- Brings paint at 120 bar from a hose into a small spray gun.
- Hose end: G 1/4 male with a 60 degree inner cone.
- Datum: rear face of the gun's cover, distances forward into the gun.
- Cover: 6.3 mm clearance hole, 6.5 mm deep, its centre 3.8 mm from two sides of the cover, whose edges have a 0.4 mm chamfer.
- Body: M6x0.75 from 6.5 to 13.3 mm, then a smooth 4.7 mm bore from 14.2 to 16.5 mm, and 4.5 mm to the hole's end at 17 mm, where paint flows on.
- Seal: O-ring 3.2 × 1 mm in the smooth bore. Length scatter of cover and body must not change its squeeze.
- Room behind the cover: 16.5 mm.
- Loads: 12 MPa on the 4.7 mm bore, 208 N outward; hose bending; torque from the hose nut.
- Flow up to 3.5 l/min; solvents, 80 °C.
- 1,000 a year.

The narrow M6 stem can't take the hose's bending alone, so a 10 mm hexagon seats on the cover and carries it. It overhangs the two near sides: there its seat is only 0.25 mm wide, and the lever against bending 3.4 mm instead of 4.75 mm. The seal must then not depend on where the stem ends. Its O-ring sits in a groove near the nose, 3.2 mm at the root and 1.4 mm wide, and seals radially with 25% squeeze. The nose stops 0.5 mm short of the hole's end, and the whole front passes under the M6 thread.

The piece is stainless 303, turned, threaded, drilled and milled. The hose end has a 5 mm bore, 13 mm deep; a 2 mm hole runs on through the stem to keep metal round it. At 3.5 l/min paint moves there at 19 m/s.

The stem is the weak point. With a 5.1 mm thread root it twists off its yield at about 25 mm³ × 139 MPa = 3.5 N m, so a second spanner has to hold the hexagon while the hose is tightened.

The model, in FreeCAD:

```python
"""Fluid fitting. Z runs to the rear from the nose's end; the cover's rear face is at Z = 16.5."""

import FreeCAD as App
import Part
from FreeCAD import Vector
from math import cos, radians, sin, sqrt

MOUTH = 0.2
BODY_L, COVER_L = 21, 6.5
GLAND_RING = (3.2, 1)
GLAND, GLAND_W = 0.75, 1.4  # depth and width for a 1 mm cord
GLAND_D = GLAND_RING[0] + 2 * GLAND  # the smooth bore in which the fitting seals
PILOT_D = GLAND_D - 0.05
PORT_D = 6
REAR_PORT_L = 10.5
HOSE_D = 13.16
HOSE_L = 8.8
HOSE_END = 11.4
HEX_AF = 10
HEX_D = 11.3
HEX_L = 6.2
HEX_LEAD = 0.9
HOSE_CONE, HOSE_BORE, HOSE_BORE_L = 10.4, 5, 13  # 60 degree cone, BS 5200
STEM_BORE = 2
NOSE_D, NOSE_L, PILOT_L, NOSE_GAP = 4.3, 0.5, 3.8, 0.5  # the O-ring behind the nose seals radially, so no length sets its squeeze
REAR_Z = BODY_L + COVER_L
INLET_Z = BODY_L - REAR_PORT_L + NOSE_GAP
STEM_L = REAR_Z - INLET_Z
FITTING_L = STEM_L + HEX_L + HOSE_L
HOSE_LEAD = (HOSE_D - HOSE_END) / 2
HOSE_CONE_L = (HOSE_CONE - HOSE_BORE) / 2 * sqrt(3)
POINT = {118: 0.3, 140: 0.182, 180: 0}  # length of a drill's point, in diameters


def section(*points):
    """Half a section through the Z axis, from (diameter, z) points."""
    corners = [Vector(d / 2, 0, z) for d, z in points]
    return Part.Face(Part.makePolygon(corners + corners[:1]))


def drill(d, depth, angle=140):
    """A drilled hole with its point, down from the origin."""
    profile = section((0, 0), (d, 0), (d, -depth), (0, -depth - POINT[angle] * d))
    return profile.revolve(Vector(0, 0, 0), Vector(0, 0, 1), 360)


def hexagon(flats):
    r = flats / sqrt(3)
    corners = [Vector(r * cos(radians(a)), r * sin(radians(a)), 0) for a in range(0, 360, 60)]
    return Part.Face(Part.makePolygon(corners + corners[:1]))


NOSE = [(NOSE_D - 2 * MOUTH, 0), (NOSE_D, MOUTH), (NOSE_D, NOSE_L)]
PILOT = [(PILOT_D, NOSE_L + GLAND_W), (PILOT_D, PILOT_L), (PORT_D, PILOT_L + (PORT_D - PILOT_D) / 2)]

hose, throat = FITTING_L - HOSE_L, FITTING_L - HOSE_CONE_L
stem = (
    section((0, 0), *NOSE, (GLAND_RING[0], NOSE_L), (GLAND_RING[0], NOSE_L + GLAND_W), *PILOT,
            (PORT_D, STEM_L), (HEX_D - 2 * HEX_LEAD, STEM_L), (HEX_D, STEM_L + HEX_LEAD), (HEX_D, hose), (0, hose))
    .revolve(Vector(0, 0, 0), Vector(0, 0, 1), 360)
    .common(hexagon(HEX_AF).extrude(Vector(0, 0, hose)))
)
hose_end = (
    section((0, hose), (HOSE_END, hose), (HOSE_D, hose + HOSE_LEAD), (HOSE_D, FITTING_L - HOSE_LEAD), (HOSE_END, FITTING_L),
            (HOSE_CONE, FITTING_L), (HOSE_BORE, throat), (0, throat))
    .revolve(Vector(0, 0, 0), Vector(0, 0, 1), 360)
)
fitting = (
    stem.fuse(hose_end)
    .cut(drill(HOSE_BORE, HOSE_BORE_L).translated(Vector(0, 0, FITTING_L)))
    .cut(Part.makeCylinder(STEM_BORE / 2, FITTING_L))
    .removeSplitter()
)

result = fitting
Part.show(result)
```
